Two of these hold a drone's airframe on the 6 mm carbon shaft that it hangs from.

- Datum: the shaft's axis. The shaft lies on a flat plywood ledge 3 mm below the axis. The ledge is 28 mm wide and 12 mm long along the shaft, and has M3 bolt holes 9 mm to each side.
- The shaft must slide endwise by a few millimetres, and come out without being drawn through.
- A rubber buffer, 12 mm across, presses on the outer end in a knock. The inner end butts on the frame.
- Load: the shaft pushes up with 180 N when the drone lands on one end (60 N at a pole 230 mm out, the two supports 92 mm apart).
- Dry rooms, 5 to 35 °C.
- 80 a year.

An arch that bolts down over the shaft lets it slide, and lifts off to free it. I print it solid in PETG; 80 small pieces a year need nothing more.

The opening is 6.4 mm, which gives 0.2 mm of play above and at each side, with chamfers at the foot to guide it over the shaft. The arch is 12 mm across outside, like the buffer, so that the buffer bears on its whole face above the ledge. Ears 4 mm thick make it 26 mm wide, for bolts 18 mm apart.

The crown is 2.8 mm thick. The shaft is smaller than the opening, so it presses on the middle of the crown. Taken as a free beam between the bolts, the crown sees 180 N x 18 mm / 4 = 810 N mm, or 52 MPa. That is slightly more than the 50 MPa or so that PETG stands; the clamped ears relieve it, by half at best, but it needs a test. For the same reason it is printed standing on its end, so the layers run round the arch and the load does not pull them apart.

The model, in FreeCAD:

```python
"""Shaft saddle. Straddles the shaft, which slides in it against the buffers; it butts on the frame, and its ears stand on the frame's ledge, at CHEEK_Z."""

import math

import FreeCAD as App
import Part
from FreeCAD import Vector

M3_CLEAR = 3.4
LEAD_IN = 0.3
ROD_D = 6
BUFFER_D = 12
SADDLE_L, SADDLE_W, SADDLE_EAR_H, SADDLE_PITCH, SADDLE_PLAY = 12, 26, 4, 18, 0.4
CHEEK_Z = -ROD_D / 2

ear_r = 1
ear_y = SADDLE_W / 2
ear_z = CHEEK_Z + SADDLE_EAR_H
back_r = BUFFER_D / 2
back_y = math.sqrt(back_r**2 - ear_z**2)  # where the round back meets the ears
slot_r = (ROD_D + SADDLE_PLAY) / 2
lead_in = 2 * LEAD_IN
bend = ear_r * (1 - math.sqrt(0.5))


def at(y, z):
    return Vector(-SADDLE_L / 2, y, z)


def arc(a, b, c):
    return Part.Arc(a, b, c).toShape()


right = [
    at(ear_y, ear_z - ear_r),
    at(ear_y, CHEEK_Z),
    at(slot_r + lead_in, CHEEK_Z),
    at(slot_r, CHEEK_Z + lead_in),
    at(slot_r, 0),
]
left = [Vector(p.x, -p.y, p.z) for p in reversed(right)]

section = Part.Wire(
    [
        arc(at(-back_y, ear_z), at(0, back_r), at(back_y, ear_z)),
        Part.LineSegment(at(back_y, ear_z), at(ear_y - ear_r, ear_z)).toShape(),
        arc(at(ear_y - ear_r, ear_z), at(ear_y - bend, ear_z - bend), right[0]),
    ]
    + Part.makePolygon(right).Edges
    + [arc(right[-1], at(0, slot_r), left[0])]
    + Part.makePolygon(left).Edges
    + [
        arc(left[-1], at(-ear_y + bend, ear_z - bend), at(-ear_y + ear_r, ear_z)),
        Part.LineSegment(at(-ear_y + ear_r, ear_z), at(-back_y, ear_z)).toShape(),
    ]
)
saddle = Part.Face(section).extrude(Vector(SADDLE_L, 0, 0))

for y in (-SADDLE_PITCH / 2, SADDLE_PITCH / 2):
    saddle = saddle.cut(Part.makeCylinder(M3_CLEAR / 2, BUFFER_D, Vector(0, y, -BUFFER_D / 2)))

result = saddle
Part.show(result)
```
